Behind the door of a control cabinet sits a 7 inch display that the crew must read with the door shut. Design the pane for the door's opening.

The opening is 255 × 175 mm with 26 mm corner radii, in 2 mm sheet. A rubber glazing strip of H section goes round it. Its web takes 4 mm inside the opening's edge, its inner groove accepts 2 mm, and its lips cover another 5 mm.

The pane sees rain, a cleaning hose, sun, and temperatures from -10 to 40 °C, and now and then an elbow. It must be replaceable in the field without tools for cutting. 40 a year.

The strip leaves little freedom in shape, so the choices are the material and the fit.

Acrylic is clear, stands sunlight well and can be laser-cut with a smooth edge that doesn't tear the rubber. Glass of 2 mm would be too easily broken in a door that gets slammed. Polycarbonate takes harder knocks, but it scratches sooner under muddy gloves and cuts with a brown edge.

The pane is 246.6 × 166.6 × 2 mm, with 21.8 mm corners that run parallel to the opening's. This leaves 0.2 mm to the strip's web all round, so the pane goes in without being forced. Acrylic grows by about 0.35 mm over its length for 20 K, and the soft web takes that up.

The lips still hold 4.8 mm of its edge. There are no holes, from which cracks would start.

CAD program (OpenSCAD, mm):

```openscad
// Window pane.

$fn = 96;

CABINET_T = 2;
WINDOW = [45, 300, 820, 995];

module rect(u0, u1, v0, v1, radius = 0) {
    translate([(u0 + u1) / 2, (v0 + v1) / 2])
        if (radius > 0)
            offset(r = radius)
                square([abs(u1 - u0) - 2 * radius, abs(v1 - v0) - 2 * radius], center = true);
        else
            square([abs(u1 - u0), abs(v1 - v0)], center = true);
}

module window_outline(grow) {
    rect(WINDOW[0] - grow, WINDOW[1] + grow, WINDOW[2] - grow, WINDOW[3] + grow, 26 + grow);
}

linear_extrude(height = CABINET_T)
    window_outline(-4.2);
```
